A robot's track is driven by a sprocket built from two toothed discs. This is the one nearer the motor, and it takes the motor's torque.

Datum: the sprocket's axis.
- Track pins 7.7 mm apart, 20 to a turn, in round knuckles of 1.6 mm radius.
- Teeth enter windows in the links, 3.0 mm wide at the narrowest. The tread stands 3.4 mm beyond the pins, and the teeth must not stand out of it.
- The track bends only about 22° over the sprocket, with nothing to hold it down, and is driven both ways.
- An aluminium coupling passes through: 10 mm round, with a flat 4 mm from its axis.
- Three M3 screws on a radius of 9.5 mm join it to standoffs and the outer disc; both discs' teeth must line up.
- Torque 0.93 N m at stall.
- 2,000 a year.

With little more than one tooth in mesh, the tooth's shape matters most. A sloping flank would lift the track. Here each flank is an arc of 6.0 mm radius about the neighbouring pin, the path that a knuckle sweeps, so it meets a pulling link square. The profile is symmetrical for reversing.

Tips at 27.5 mm radius stand 2.9 mm beyond the pins' circle. A link lies as a chord across that circle, which leaves the tips about 0.2 mm short of the tread. Each seat has a 1.7 mm radius and a 1.3 mm flat bottom.

In 2 mm 5052 sheet the disc has 0.5 mm each side in the window. Stall puts 0.93 / 0.0246 = 38 N on the whole sprocket, which such teeth carry easily.

The D-shaped centre hole leaves 0.15 mm round the coupling and drives on its flat. Laser cutting makes teeth and all holes together. The 3.3 mm screw holes alone would still let the two discs' teeth stand up to 2 × 0.15 × 24.6 / 9.5 = 0.8 mm apart. A pin through the index holes of both holds them at that point only: about it, the screws' play still leaves 0.3 × 41.1 / 22.8 = 0.5 mm at the teeth opposite. So while the screws are tightened, a straight 6 mm rod is also pressed into the tooth gap opposite the pin, where it beds on the flanks of both discs and lines them up. Three windows lighten it, and one spoke has the index hole.

The part in FreeCAD (millimetres):

```python
"""Inner toothed disc. Its D hole takes the torque from the coupling's flat."""

from math import acos, asin, atan2, cos, degrees, radians, sin, sqrt

import FreeCAD as App
import Part
from FreeCAD import Vector

SHEET = 2.0  # both toothed discs
PITCH = 7.7
KNUCKLE_R = 1.6
WINDOW_R0, WINDOW_R1, WINDOW_ARC, WINDOW_CORNER = 11.0, 18.0, 72, 1.2
INDEX_R, INDEX_D, DISC_HOLE = 16.5, 3.0, 3.3
TEETH = 20
SPROCKET_SCREW_R = 9.5
PITCH_R = PITCH / 2 / sin(radians(180 / TEETH))
TIP_R, TIP_ROUND, SEAT_R, SEAT_FLAT = 27.5, 0.7, KNUCKLE_R + 0.1, 1.3  # the tips stand 2.9 above the pins; 1.4 teeth drive even a straight track
COUPLING_D = 10.0
COUPLING_FLAT = 4.0
CUT_PLAY = 0.3  # round the coupling, in the inner toothed disc

ORIGIN, UP = Vector(0, 0, 0), Vector(0, 0, 1)


def polar(r, angle, centre=ORIGIN):
    return centre + Vector(r * cos(radians(angle)), r * sin(radians(angle)), 0)


def bearing_to(a, b):
    return degrees(atan2(b.y - a.y, b.x - a.x))


def radius_arc(a, b, radius):
    """The short arc from a to b. It bulges to the left of the way for a positive radius, to the right for a negative one."""
    chord = b - a
    sagitta = abs(radius) - sqrt(radius**2 - (chord.Length / 2) ** 2)
    if radius < 0:
        sagitta = -sagitta
    middle = (a + b) * 0.5 + Vector(-chord.y, chord.x, 0) * (sagitta / chord.Length)
    return Part.Arc(a, middle, b).toShape()


def disc_openings(screw_r):
    """Three windows, a screw hole in each spoke, and the index hole that lines two discs up."""
    half = WINDOW_ARC / 2
    inner = [polar(WINDOW_R0, angle) for angle in (-half, 0, half)]
    outer = [polar(WINDOW_R1, angle) for angle in (-half, 0, half)]
    window = Part.Face(Part.Wire([
        Part.LineSegment(inner[0], outer[0]).toShape(),
        Part.Arc(*outer).toShape(),
        Part.LineSegment(outer[2], inner[2]).toShape(),
        Part.Arc(*inner[::-1]).toShape(),
    ])).extrude(UP * SHEET)
    window = window.makeFillet(WINDOW_CORNER, [e for e in window.Edges if e.BoundBox.ZLength > SHEET / 2])

    openings = [window.rotated(ORIGIN, UP, angle) for angle in (60, 180, 300)]
    openings += [Part.makeCylinder(DISC_HOLE / 2, SHEET, polar(screw_r, angle)) for angle in (0, 120, 240)]
    openings.append(Part.makeCylinder(INDEX_D / 2, SHEET, Vector(INDEX_R, 0, 0)))
    return openings


def toothed_outline():
    """A flat-bottomed seat for each knuckle, one on +x. Each flank is the arc that a knuckle sweeps about the pin before it,
    so it meets a pulling link square and has no slope to lift it."""
    half, flank_r = 180 / TEETH, PITCH - SEAT_R
    seat = polar(PITCH_R, degrees(asin(SEAT_FLAT / 2 / PITCH_R)))
    pivot = polar(PITCH_R, bearing_to(ORIGIN, seat) + 2 * half)
    tip_r, reach = TIP_R - TIP_ROUND, flank_r - TIP_ROUND
    corner = polar(tip_r, bearing_to(ORIGIN, pivot) - degrees(acos((PITCH_R**2 + tip_r**2 - reach**2) / (2 * PITCH_R * tip_r))))
    flank = [polar(SEAT_R, 180, seat), polar(SEAT_R, bearing_to(seat, pivot), seat),
             polar(flank_r, bearing_to(pivot, corner), pivot), polar(TIP_R, bearing_to(ORIGIN, corner))]

    def side_of(tooth, way):
        return [polar(point.Length, 2 * half * tooth + way * bearing_to(ORIGIN, point)) for point in flank]

    edges = []
    for k in range(TEETH):
        rising, falling = side_of(k, 1), side_of(k + 1, -1)[::-1]
        edges.append(Part.LineSegment(side_of(k, -1)[0], rising[0]).toShape())
        tooth = [*rising, *falling]
        for a, b, radius in zip(tooth, tooth[1:], (SEAT_R, -flank_r, -TIP_ROUND, -TIP_R, -TIP_ROUND, -flank_r, SEAT_R)):
            edges.append(radius_arc(a, b, radius))
    return Part.Face(Part.Wire(edges))


outline, openings = toothed_outline(), disc_openings(SPROCKET_SCREW_R)
d_hole = Part.makeCylinder((COUPLING_D + CUT_PLAY) / 2, SHEET).cut(
    Part.makeBox(COUPLING_D, COUPLING_D, SHEET, Vector(COUPLING_FLAT + CUT_PLAY / 2, -COUPLING_D / 2, 0)))
disc = outline.extrude(UP * SHEET).cut([*openings, d_hole])

result = disc
Part.show(result)
```
